A suction socket for an amputee's thigh has a 24 mm thick nylon floor. This part sits inside and lets screws from below clamp that floor to a metal ring underneath.

Datum: top of the floor, on its centre.
- Recess in the floor: 53 mm square, corner radius 8.5, 8 deep, with a 1 mm radius round its foot. A foam pad lies flat over it.
- Four holes of 12.5 mm on a 36 mm square run from the recess through the floor. Each has a seat 16 mm across and 3.4 deep at its top for an O-ring 12 × 2.5.
- Ring's upper face: 24 below the datum. Four M6 screws pass it on the same square and reach 14 mm above it.
- Load: 158 N m fore and aft at each step, with 1.13 kN downward.
- No air or sweat may pass. The wearer's skin is close.
- Two a year.

The part has to pull the floor down, stay airtight and lie flush. I mill it from 6061-T6 and anodise it against sweat.

A 51 mm square plate, 8 thick, fills the recess with 1 mm of play all round. Four 12 mm posts go down through the floor and carry the O-rings. They are 15 long and end 1 mm short of the ring. If they touched it, the screws would clamp metal to metal and leave the floor loose.

At 158 N m, two screws share 158 / 0.036 = 4.4 kN, or 2.2 kN each. I tighten each to 3 kN, so the joint stays closed as long as each keeps 2.2 kN. Under the plate the floor then bears 12,000 N on about 1,750 mm², or 7 MPa. Nylon creeps under such a load, and once the screws have lost just over a quarter of their pull, the joint can open at each step. They must be tightened to 3 kN again after the first day and at every service.

The M6 threads are 16 deep and blind, so the top face has no holes to leak. The screws engage 13 mm of them.

CAD program (CadQuery, mm):

```python
"""Anchor plate. z = 0 is the plate's underside, 8 below the top of the socket's floor; z points up."""

import cadquery as cq

LEAD_IN = 0.5
PITCH = {2.5: 0.45, 3: 0.5, 4: 0.7, 5: 0.8, 6: 1, 8: 1.25}
ADAPTER_PITCH = 36
FOUR_HOLES = [(x * ADAPTER_PITCH / 2, y * ADAPTER_PITCH / 2) for x in (-1, 1) for y in (-1, 1)]
SOCKET_FLOOR = 24
ANCHOR_SIDE = 51
ANCHOR_T = 8
ANCHOR_POST = 12
ANCHOR_TAP = 16
ANCHOR_SHORT = 1  # the posts end short of the ring, so that the screws clamp the socket's floor
ANCHOR_POST_L = SOCKET_FLOOR - ANCHOR_T - ANCHOR_SHORT


def tapped(points, m, depth):
    """A blind thread, drilled two pitches deeper."""
    return points.cboreHole(m - PITCH[m], m, depth, depth + 2 * PITCH[m])


def anchor_plate():
    return (
        cq.Workplane("XY")
        .rect(ANCHOR_SIDE, ANCHOR_SIDE)
        .extrude(ANCHOR_T)
        .edges("|Z")
        .fillet((ANCHOR_SIDE - ADAPTER_PITCH) / 2)
    )


posts = cq.Workplane("XY").pushPoints(FOUR_HOLES).circle(ANCHOR_POST / 2).extrude(-ANCHOR_POST_L)
plate = anchor_plate().union(posts)
plate = plate.faces("<Z").edges().chamfer(LEAD_IN)
plate = tapped(plate.faces("<Z").workplane(origin=(0, 0, 0)).pushPoints(FOUR_HOLES), 6, ANCHOR_TAP)

result = plate
```
